Background: in a palm-struck chopper this part joins the blade to the rod that lifts it. Heights are from the blade's top edge.

- Blade: 0.4 mm strip folded in a zigzag within radius 33.2 mm, hanging down, with a 2.5 mm hole at each of five folds, 3 mm below the top.
- Rod: 7 mm, upright on the axis; its 10 mm head, 2 mm thick, starts at 3 mm.
- Drive sleeve: stands at 3 mm round the axis, bore 13.1 mm at its foot and narrowing upward by 0.6 degrees a side, closed at 55 mm. Six notches in its foot, 2.3 mm wide and 7.7 mm high, must turn this part. It delivers 300 N.
- Top stop: fixed ring, radius 16.75 to 18.75 mm, at 10.5 mm.
- At full stroke a wiper's rim, 73.4 mm bore, surrounds the part. The wiper's ribs reach -1.2 mm; within 2 mm of the blade's line there is room down to -7 mm.
- Wet; must drain; near food.
- 200,000 a year.

Moulding polypropylene straight over blade and rod replaces every rivet and weld. The plastic flows through the blade's five holes and round the rod's head, so both are locked in.

A disc 70 mm across and 3 mm thick backs the whole zigzag. Below it a root 3.2 mm wide follows the blade and grips its top 6 mm, within the room beside the wiper's ribs. The hub is 13 mm across and 50 mm tall, to hold the rod upright when a blow lands off centre.

Six gussets, 2.2 mm thick, stiffen the disc and also fill the sleeve's notches, so they turn the blade with it. Beyond the stop ring they slope down to the rim. Six separate pads, 7.5 mm high, meet the ring, and water runs off between them.

The weak case is a piece that won't cut under one outer run alone. I estimate that a gusset's corner then yields from about 140 N, which needs testing.

The model, in FreeCAD:

```python
"""Carrier."""

import FreeCAD as App
import Part
from FreeCAD import Vector
from math import radians, sin, tan

DRAFT = 0.6
NECK_D = 39
STOP_Z = 100
WELL_R = 16.75
WELL_WALL = 2
EDGE_Z = 37.5
FOLD_PITCH = 9
FOLD_W = 5.6
BEND_R = 2.6
FOLD_TIPS, FRONT_END = (24, -31, 33, -31, 24), (-19, 25.5)
BACK_END = (-13, -25)  # shorter, so that the wiper won't go on upside down
BLADE_T, BLADE_H = 0.4, 52
EMBED, KEY_HOLE_D = 6, 2.5  # a hole in each fold
CARRIER_D, CARRIER_T, ROOT_W, HUB_D, HUB_H = 70, 3, 3.2, 13, 50
GUSSETS, GUSSET_T, STOP_ARC = 6, 2.2, 30
CARRIER_Z = EDGE_Z + BLADE_H
ROD_D, HEAD_D, HEAD_H = 7, 10, 2
UP = Vector(0, 0, 1)


def lean(height, angle=DRAFT):
    return height * tan(radians(angle))


def turned(*corners):
    """A half section revolved about z, from corners (r, z) or (r, z, fillet)."""
    points = [Vector(c[0], 0, c[1]) for c in corners]
    section = Part.Face(Part.makePolygon(points + points[:1]))
    solid = section.revolve(Vector(0, 0, 0), UP, 360)
    for r, z, radius in (c for c in corners if len(c) == 3):
        rim = [
            e for e in solid.Edges
            if len(e.Vertexes) == 1 and e.Vertexes[0].Point.isEqual(Vector(r, 0, z), 1e-5)
        ]
        solid = solid.makeFillet(radius, rim)
    return solid


def blade_path():
    """The blade's middle line; each fold has a short flat at its tip, on which the punch for its hole lands"""
    folds = [(tip, row * FOLD_PITCH + side * FOLD_W / 2) for row, tip in enumerate(FOLD_TIPS, -2) for side in (-1, 1)]
    points = [Vector(x, y, 0) for x, y in [BACK_END, *folds, FRONT_END]]
    edges, start = [], points[0]
    for before, corner, after in zip(points, points[1:], points[2:]):
        back = (before - corner).normalize()
        ahead = (after - corner).normalize()
        half = back.getAngle(ahead) / 2
        bend_start = corner + back * (BEND_R / tan(half))
        bend_middle = corner + (back + ahead).normalize() * (BEND_R / sin(half) - BEND_R)
        bend_end = corner + ahead * (BEND_R / tan(half))
        edges.append(Part.LineSegment(start, bend_start).toShape())
        edges.append(Part.Arc(bend_start, bend_middle, bend_end).toShape())
        start = bend_end
    edges.append(Part.LineSegment(start, points[-1]).toShape())
    return Part.Wire(edges)


def band(path, width, height):
    """A band along a path, with round ends, that narrows by 1 degree over its height."""
    foot = path.makeOffset2D(width / 2).Wires[0]
    end = path.makeOffset2D(width / 2 - lean(abs(height), 1)).Wires[0]
    return Part.makeLoft([foot, end.translated(Vector(0, 0, height))], True, True)


def make_blade():
    """The embedded part of the blade, with its top at z = 0."""
    path = blade_path()
    first = path.OrderedEdges[0]
    start = first.valueAt(first.FirstParameter)
    side = first.tangentAt(first.FirstParameter).cross(UP) * (BLADE_T / 2)
    down = Vector(0, 0, -2 * EMBED)
    section = Part.makePolygon([start + side, start - side, start - side + down, start + side + down, start + side])
    blade = path.makePipeShell([section], True, False)
    # The carrier's plastic flows through a hole in each fold.
    for row, tip in enumerate(FOLD_TIPS, -2):
        hole = Part.makeCylinder(
            KEY_HOLE_D / 2,
            BEND_R,
            Vector(tip - BEND_R / 2, row * FOLD_PITCH, -EMBED / 2),
            Vector(1, 0, 0),
        )
        blade = blade.cut(hole)
    return blade


def make_rod():
    """The rod's head and shank, long enough to pass through the hub."""
    r, end = ROD_D / 2, HUB_H + 1
    return turned((0, 0), (HEAD_D / 2, 0, 0.4), (HEAD_D / 2, HEAD_H, 0.4), (r, HEAD_H, 0.4), (r, end), (0, end))


def rectangle(length, width, z):
    x, y = length / 2, width / 2
    return Part.makePolygon([Vector(-x, -y, z), Vector(x, -y, z), Vector(x, y, z), Vector(-x, y, z), Vector(-x, -y, z)])


def carrier_body():
    """The carrier without the room that blade and rod take."""
    r, hub, stop, top = CARRIER_D / 2, HUB_D / 2, STOP_Z - CARRIER_Z, CARRIER_T + HUB_H
    body = turned((0, 0), (r, 0), (r - lean(CARRIER_T, 1), CARRIER_T, 0.8), (hub, CARRIER_T, 0.3), (hub - lean(HUB_H), top, 0.8), (0, top))
    body = body.fuse(band(blade_path(), ROOT_W, -EMBED))  # the root that holds the blade

    # each rib makes two gussets
    foot = lean(stop - CARRIER_T, 1)
    rib = Part.makeLoft(
        [
            rectangle(CARRIER_D - 4, GUSSET_T, CARRIER_T),
            rectangle(CARRIER_D - 4 - 2 * foot, GUSSET_T - 2 * foot, stop),
        ],
        True,
        True,
    )
    for i in range(GUSSETS // 2):
        body = body.fuse(rib.rotated(Vector(0, 0, 0), UP, 90 + i * 720 / GUSSETS))
    body = body.cut(turned((NECK_D / 2, stop), (r, CARRIER_T + 0.5), (r, stop)))

    # pads meet the housing's top stop; water runs off between them
    inner, outer = WELL_R, WELL_R + WELL_WALL
    arc = Part.makeCircle((inner + outer) / 2, Vector(0, 0, 0), UP, -STOP_ARC / 2, STOP_ARC / 2)
    pad = band(Part.Wire([arc]), WELL_WALL + 2 * foot, stop - CARRIER_T).translated(Vector(0, 0, CARRIER_T))
    for i in range(GUSSETS):
        body = body.fuse(pad.rotated(Vector(0, 0, 0), UP, 90 + i * 360 / GUSSETS))
    return body.removeSplitter()


result = carrier_body().cut(make_blade()).cut(make_rod().translated(Vector(0, 0, CARRIER_T))).removeSplitter()
Part.show(result)
```
